Electricians tighten this part to 2 N m from the front of a circuit breaker to clamp a copper wire, and 1.6 million a year are needed. With the terminal open, measure from the front face of its steel cage, which has an M5 thread 4 mm long: a 1.5 mm pressure pad waits with its near face 4.4 mm behind, and has a 2.7 mm hole countersunk to 4.3 mm on the far side; a case rib with a 7.3 mm driver hole stands 11.9 mm in front, and the channel between is 8.9 mm high. The part must push the pad 7.6 mm, draw the cage up to 1.7 mm forward, pull the pad back when loosened, and never fall out, indoors at -5 to 40 °C.

Pad and cage together need 7.6 + 1.7 = 9.3 mm of travel. The shank is 14 mm long, which puts the head 9.6 mm in front of the open cage, so it still clears the cage when tightened on a wire.

At 2 N m the M5 thread gives about 2 / (0.2 × 0.005) = 2,000 N, or 2,000 / 14.2 = 141 MPa in the thread, which a class 5.8 screw carries easily. The shank's end face presses on the pad. The 2.5 mm spigot beyond it only pulls the pad back: once through the hole it is spread to 3.6 mm in the countersink, where it turns freely and stays 0.25 mm short of the wire.

The head is 8 mm in diameter. It fits the channel but cannot pass the 7.3 mm driver hole, so a fully loosened screw stays in the case. It has a Z2 cross recess and a 1 mm slot, for either kind of driver.

Cold heading and thread rolling suit the number and waste little steel. Yellow zinc protects it.

CAD program (CadQuery, mm):

```python
"""Terminal screw. Its spigot is spread in the pad's countersink, and turns there freely; with `spigot` given, it is still straight and that long.
z = 0 is the head's underside, 9.6 mm in front of the open cage's front face; z points forward, to the driver."""

import cadquery as cq
from math import asin, cos, radians, sin

SCREW_D = 5
SCREW_L = 14
HEAD_D = 8
HEAD_RIM = 2
HEAD_H = 2.8
CROSS = [(5, 1.35, 0.9), (4.2, 1.2, 1.7), (3.4, 1.05, 2.5)]
CROSS_W, SLOT_W, SLOT_DEPTH = 1.2, 1, 1.4
SPIGOT_D = 2.5
SPIGOT_L = 1.25
PAD_T = 1.5
PAD_SINK = 0.8


def turn(point, angle, about=(0, 0)):
    """A point given from `about`, turned round it."""
    c, s = cos(radians(angle)), sin(radians(angle))
    return (about[0] + point[0] * c - point[1] * s, about[1] + point[0] * s + point[1] * c)


def recess(span, core):
    """Outline of a cross recess, with a flute between each two arms."""
    arm = [(core, -CROSS_W / 2), (span / 2, -CROSS_W / 2), (span / 2, CROSS_W / 2), (core, CROSS_W / 2), turn((span / 2, 0), 45)]
    return [turn(p, angle) for angle in range(0, 360, 90) for p in arm]


spigot = None

r, land = SPIGOT_D / 2, PAD_T - PAD_SINK
end = [(0, spigot), (r, spigot)] if spigot else [(0, SPIGOT_L), (r + SPIGOT_L - land, SPIGOT_L), (r, land)]

# the head's dome: its radius, and a point halfway along its arc
rise = HEAD_H - HEAD_RIM
dome_r = ((HEAD_D / 2) ** 2 + rise**2) / (2 * rise)
half = asin(HEAD_D / 2 / dome_r) / 2
dome_mid = (dome_r * sin(half), HEAD_H - dome_r + dome_r * cos(half))

part = (
    cq.Workplane("XZ")
    .polyline(
        [(x, -SCREW_L - z) for x, z in end]
        + [(r, -SCREW_L), (SCREW_D / 2, -SCREW_L), (SCREW_D / 2, 0), (HEAD_D / 2, 0), (HEAD_D / 2, HEAD_RIM)]
    )
    .threePointArc(dome_mid, (0, HEAD_H))
    .close()
    .revolve(360, (0, 0), (0, 1))
)
for span, core, depth in CROSS:
    part = part.cut(cq.Workplane("XY").workplane(offset=HEAD_H).polyline(recess(span, core)).close().extrude(-depth))
part = part.cut(cq.Workplane("XY").workplane(offset=HEAD_H).rect(HEAD_D + 1, SLOT_W).extrude(-SLOT_DEPTH))

result = part
```
